- Housing on top of a weeding gripper: it joins the gripper to its lifting arm and covers the actuator.
- Datum: the top face of the gripper's base, a disc 100 mm across, on its axis.
- The base has three 3.4 mm holes on a 45 mm radius, 120 degrees apart, one of them under the axis of the arm's cross hole, for screws from below that reach 7 mm above it.
- The actuator on it is 56.4 mm square and 45 mm high.
- The arm is a tube 20 mm outside. Its end is 52 mm up, with a 5.1 mm cross hole 20 mm above that end. A 4 mm lead comes down inside it, 4.8 mm off centre, square to the cross hole.
- Loads: 300 N down and 120 N up at peak.
- The arm must sit without play. Dust and rain.
- 25 needed yearly.

Shell, screw posts and clamping socket in one piece suit powder printing in PA12: no tool, and light at the end of a moving arm.

The shell is 100 mm across with a 2.5 mm wall, flush with the base. Three 8 mm posts merge into it and take thread-forming screws in 2.3 mm holes. The roof's underside is 5 mm above the actuator.

The push lands on the socket's floor, 2 mm thick: 300 / (2π × 10 × 2) = 2.4 MPa of shear at its edge. The socket's wall passes it to the roof, 4 mm thick, which bends most round the socket's foot. For a plate 95 mm across with a stiff hub of 32 mm, and a rim that the thin shell lets tilt, that is about 7.3 × 300 / (2π × 4²) = 22 MPa, under half of PA12's strength of about 48.

The socket is 32 mm across with a 20.1 mm bore. A slit of 1.5 mm lets an M5 cross bolt draw it shut on the tube, which removes the play. The same bolt passes through the arm and carries the upward pull. Flats sunk to 14 mm from the axis seat its head and nut. A 4.2 mm hole in the socket's floor passes the lead.

The model, in build123d:

```python
"""Gripper head. z = 0 lies 18 mm below the datum, the top face of the gripper's base."""

import math
from functools import cache
from build123d import *

X = Vector(1, 0, 0)
Z = Vector(0, 0, 1)
CUT = Mode.SUBTRACT
BOTH = (-1, 1)


def sin(angle):
    return math.sin(math.radians(angle))


def cos(angle):
    return math.cos(math.radians(angle))


def turn(point, angle):
    return (point[0] * cos(angle) - point[1] * sin(angle), point[0] * sin(angle) + point[1] * cos(angle))


def span(size, middle=0):
    return (middle - size / 2, middle + size / 2)


def ring(count, radius, first=0):
    return [turn((radius, 0), first + 360 * k / count) for k in range(count)]


LEAD_IN = 0.5
ARM_D = 20
ARM_LEAD = 4
ARM_LEAD_OFF = -4.8
GRIP_R = 50
GRIP_BASE = (12, 18)
GRIP_TOP = 70
GRIP_SOCKET = 99
GRIP_PIN = 90
GRIP_SLIT = 1.5
HEAD_SCREWS = ring(3, GRIP_R - 5, 60)


def block(x, y, z, mode=Mode.ADD, r=0, along=Axis.Z):
    """A box between the given limits, its edges along one axis rounded."""
    box = Solid.make_box(abs(x[1] - x[0]), abs(y[1] - y[0]), abs(z[1] - z[0]), Plane((min(x), min(y), min(z))))
    add(box.fillet(r, box.edges().filter_by(along)) if r else box, mode=mode)


def rod(d, starts, way, length, mode=Mode.ADD):
    with Locations(*[Plane(Vector(p), z_dir=way) for p in starts]):
        Cylinder(d / 2, length, align=(Align.CENTER, Align.CENTER, Align.MIN), mode=mode)


def holes(d, starts, way, length):
    rod(d, starts, way, length, CUT)


def outline(*corners):
    """A sketch through the corners; a third number rounds that corner."""
    with BuildSketch() as sketch:
        Polygon(*[c[:2] for c in corners], align=None)
        for x, y, r in (c for c in corners if len(c) == 3):
            fillet(sketch.vertices().sort_by_distance((x, y, 0))[0], r)
    return sketch.sketch


def turned(*corners, mode=Mode.ADD):
    """Revolves (radius, height) corners about z."""
    revolve(Plane.XZ * outline(*corners), Axis.Z, mode=mode)


def at_z(points, z):
    return [(x, y, z) for x, y in points]


@cache
def make_gripper_head():
    """The cross bolt draws its slit socket shut on the arm. Its rim and the lead's hole are set in sealant, which is not drawn"""
    bore = ARM_D / 2 + 0.05
    with BuildPart() as head:
        turned((GRIP_R - 2.5, GRIP_BASE[1]), (GRIP_R, GRIP_BASE[1]), (GRIP_R, GRIP_TOP + 2, 6), (16, GRIP_TOP + 2, 3), (16, GRIP_SOCKET), (bore + LEAD_IN, GRIP_SOCKET), (bore, GRIP_SOCKET - 1),
               (bore, GRIP_TOP), (0, GRIP_TOP), (0, GRIP_TOP - 2), (GRIP_R - 2.5, GRIP_TOP - 2, 3))
        holes(ARM_LEAD + 0.2, [(0, ARM_LEAD_OFF, GRIP_TOP)], -Z, 2)
        rod(8, at_z(HEAD_SCREWS, GRIP_BASE[1]), Z, GRIP_TOP - GRIP_BASE[1] - 2)
        holes(2.3, at_z(HEAD_SCREWS, GRIP_BASE[1]), Z, 12)
        block(span(GRIP_SLIT), span(GRIP_R), (GRIP_TOP + 6, GRIP_SOCKET), CUT)
        for k in BOTH:
            holes(11, [(k * 14, 0, GRIP_PIN)], k * X, 5)
        holes(5.3, [(16, 0, GRIP_PIN)], -X, 32)
    return head.part


result = make_gripper_head()
```
